It keeps a grill's lid shut and lets go under one thumb, with at most 30 N. Datum: front face of the lower grip, y=0, rear positive; z=0 at the mounting bosses, which face down under the grip; mm.
- Bosses at x ±7, y 10.2, with pilots for ST2.9 screws. About 12 is free below them.
- A cross rib at y 3, 25 long and 2.6 thick, ends level with the bosses and backs what is screwed to them.
- The grip's front face runs from z 4 to 19.
- Catch on the lid: a lip from z 36 to 38.5 whose rear edge is at y −5.5. The window behind it is 29 wide and 8 deep, with room up to z 46.5.
- The thumb reaches in from the front between z 19 and 36 and pushes rearward.

The lid must close with a plain push. When the cooker is lifted by its lid, about 4 N pulls on the catch. Warm, greasy surroundings; 2,000 openings. 100,000 a year.

A leaf that is its own spring needs no pivot or extra part. I injection-mould it in PA6, which is tough and stands grease and repeated bending.

The leaf is 3 mm thick, up to 26 mm wide, and leans 2° forward. Its hook stands 2.2 mm out, 0.8 mm above the lip, and overlaps it by 1.9 mm. With PA6 at 1.0 to 1.4 GPa, a thumb at z 26 needs 10 to 14 N to move the hook that far, at about 0.7% strain in the root. Dry nylon may take twice the force, close to the 30 N limit, so that is to be tested.

The tip starts 1.7 mm behind the lip's edge, so the sloping front of the hook bends the leaf back as the lid comes down. The grip lies close behind and stops the leaf before it is overbent. A 1 mm radius eases the inner corner at the root. Four ribs, 0.6 mm proud, give the thumb hold. The 3 mm foot takes two screws from below.

The model, in FreeCAD:

```python
"""Latch.

y = 0 is the leaf's back at its root, 0.8 in front of the grip's face; z = 0 is the face of the bosses.
SPLIT and LATCH_Z are heights above the table.
"""

from math import radians, tan

import FreeCAD as App
import Part
from FreeCAD import Vector

WALL = 2.5
DRAFT = 1
SPLIT = 62  # height at which the plates meet
RIM = 6  # from there to either shell
SIDES = (-1, 1)
CLEAR_29 = 3.3
LATCH_W = 26
LEAF_T = 3
LEAF_LEAN = 2
LEAF_ROOT = 1
LATCH_FOOT = 3
LATCH_Z = 32
LATCH_HOLES = [(s * 7, 11) for s in SIDES]
HOOK = 2.2
HOOK_LAND = 0.8
HOOK_TIP = 1.4
HOOK_H = 6.5
HOOK_PLAY = 0.8
HOOK_Z = SPLIT + RIM + WALL + HOOK_PLAY - LATCH_Z
THUMB_RIBS = (22, 25, 28, 31)


def leaf_point(out, z):
    """(y, z) of a point that lies so far in front of the leaf's back."""
    return (-out - z * tan(radians(LEAF_LEAN)), z)


def prism(points, direction):
    """Solid from a closed outline, extruded along direction."""
    return Part.Face(Part.makePolygon(points + points[:1])).extrude(direction)


def nearest_edge(shape, point):
    """The edge whose middle lies nearest to point."""
    return min(shape.Edges, key=lambda e: e.CenterOfMass.distanceToPoint(point))


foot, top = LATCH_HOLES[0][1] + 5, HOOK_Z + HOOK_H

profile = [
    (foot, -LATCH_FOOT), (foot + 0.1, 0), (0, 0), leaf_point(0, top), leaf_point(HOOK_TIP, top),
    leaf_point(LEAF_T + HOOK, HOOK_Z + HOOK_LAND), leaf_point(LEAF_T + HOOK, HOOK_Z),
    leaf_point(LEAF_T, HOOK_Z), leaf_point(LEAF_T, -LATCH_FOOT),
]
latch = prism([Vector(-LATCH_W, y, z) for y, z in profile], Vector(2 * LATCH_W, 0, 0))
latch = latch.makeFillet(LEAF_ROOT, [nearest_edge(latch, Vector(0, 0, 0))])
latch = latch.makeFillet(LATCH_FOOT, [nearest_edge(latch, Vector(0, -LEAF_T, -LATCH_FOOT))])

ribs = [
    Part.makeCylinder(1, 2 * LATCH_W, Vector(-LATCH_W, *leaf_point(LEAF_T - 0.4, z)), Vector(1, 0, 0))
    for z in THUMB_RIBS
]

# The sides narrow toward the foot.
half_top = LATCH_W / 2
half_foot = half_top - (top + LATCH_FOOT) * tan(radians(DRAFT))
width = prism(
    [
        Vector(-half_foot, -2 * foot, -LATCH_FOOT), Vector(half_foot, -2 * foot, -LATCH_FOOT),
        Vector(half_top, -2 * foot, top), Vector(-half_top, -2 * foot, top),
    ],
    Vector(0, 4 * foot, 0),
)

holes = [
    Part.makeCylinder(CLEAR_29 / 2, LATCH_FOOT + 2, Vector(x, y, -LATCH_FOOT - 1))
    for x, y in LATCH_HOLES
]

latch = latch.fuse(ribs).common(width).cut(holes).removeSplitter()

result = latch
Part.show(result)
```
